The foot of a robot's vertical lift screw runs in a 6205 bearing (25 x 52 x 15), whose housing also carries a brake and the lower end buffers, 120 a year, inside a closed column. From the screw's axis and the middle height of the column's pad, the pad lies 64 mm behind, with M12 threads 64 to each side and 24 up and down, and two 14 mm dowels 64 to each side that stand out 20; two skin ribs touch the front at 63, each held by an M5 screw 85 to the side; sliding bars pass 100 to each side; four buffers with M8 studs stand 55 up, at 76 sideways and 32 fore and aft; the 80 N m brake hangs from 55 down by four M8 on a 112 mm circle. The bearing sits from 39 to 54 up and must be able to sink 1 mm as the screw warms, and the buffers may push down with 30 kN.

The neighbours on all sides ask for one solid block. I saw it from S235 and mill it, since a casting would need machining on the same faces.

- **Outline:** 188 wide, which clears the sliding bars by 6 mm a side, 127 deep to fill the space between pad and ribs, and 110 high between buffers and brake.
- **Bearing seat:** 52 mm, 18 deep from the top. The bearing leaves 2 mm under it, so the screw can grow downward without loading it. A 44 mm bore goes on through for the shaft and holds the seat's ledge.
- **Buffer load:** 30 kN acts 64 mm in front of the pad and pulls each upper M12 with about 10 kN. The dowels carry the push down; alone they would see 30,000 / 308 = 97 MPa.
- **Screws:** the M12 pass from front to back, so the housing comes off without reaching behind the pad.

The model, in CadQuery:

```python
"""Tail housing. The screw's foot runs in a 6205 bearing, which has room to sink as the screw warms; the brake hangs underneath."""

import math
import cadquery as cq

PITCH = {3: 0.5, 4: 0.7, 5: 0.8, 6: 1, 8: 1.25, 10: 1.5, 12: 1.75, 16: 2, 18: 1, 20: 2.5}
CLEAR = {3: 3.4, 4: 4.5, 5: 5.5, 6: 6.6, 8: 9, 10: 11, 12: 13.5, 16: 17.5, 20: 22}
DOWEL = 14
DOWEL_LENGTH = 36


def ring(d, count, start=0):
    turns = [math.radians(start + 360 * k / count) for k in range(count)]
    return [(d / 2 * math.cos(a), d / 2 * math.sin(a)) for a in turns]


def grid(xs, ys):
    return [(x, y) for x in xs for y in ys]


def both(size):
    return [-size, size]


COLUMN_Y = (-175, 205)
SKIN_T = 2
FACE_Y = -12  # front of the plate behind the pad, in the robot's frame like COLUMN_Y, SLIT_X and SCREW_AT; the block's own y = 0 is the screw's axis
SLIT_X = (1425, 1755)
SEAT_T = 16
SKIN_RIB = (20, 18)
SKIN_RIB_X = both(85)
SCREW_AT = (sum(SLIT_X) / 2, -92)
LIFT_BUFFER_AT = grid(both(76), both(32))
HOUSING_HALF, HOUSING_Y, HOUSING_HEIGHT = 94, (COLUMN_Y[0] + SKIN_T + SKIN_RIB[1] - SCREW_AT[1], FACE_Y - SEAT_T - SCREW_AT[1]), 110
HOUSING_BOLTS, HOUSING_DOWELS = grid(both(64), both(24)), grid(both(64), [0])
BRAKE_HOLES = ring(112, 4, 45)
TAIL_SEAT = 18


def hole(body, side, points, d, depth=None):
    return body.faces(side).workplane(origin=(0, 0, 0)).pushPoints(points).hole(d, depth)


def tapped(body, side, points, d, depth):
    """A blind thread, drilled three pitches deeper."""
    body = hole(body, side, points, d, depth)
    return hole(body, side, points, round(d - PITCH[d], 2), depth + 3 * PITCH[d])


def seat(body, side, d, depth):
    """An H7 bore with a lead-in of 1 x 45 degrees."""
    return hole(body, side, [(0, 0)], d, depth).faces(side).edges("%CIRCLE").chamfer(1)


def housing_block():
    """About the screw's axis and its own middle; it is dowelled to its pad, and the skin's ribs lie on its front."""
    front, back = HOUSING_Y
    body = cq.Workplane("XY", origin=(0, (front + back) / 2, 0)).box(2 * HOUSING_HALF, back - front, HOUSING_HEIGHT)
    body = hole(body, "<Y", HOUSING_BOLTS, CLEAR[12])
    body = hole(body, ">Y", HOUSING_DOWELS, DOWEL, DOWEL_LENGTH - SEAT_T + 1)
    return tapped(body, "<Y", grid(SKIN_RIB_X, [0]), 5, 12)


part = housing_block()
part = seat(part, ">Z", 52, TAIL_SEAT)
part = hole(part, ">Z", [(0, 0)], 44)
part = tapped(part, ">Z", LIFT_BUFFER_AT, 8, 16)
part = tapped(part, "<Z", BRAKE_HOLES, 8, 16)

result = part
```
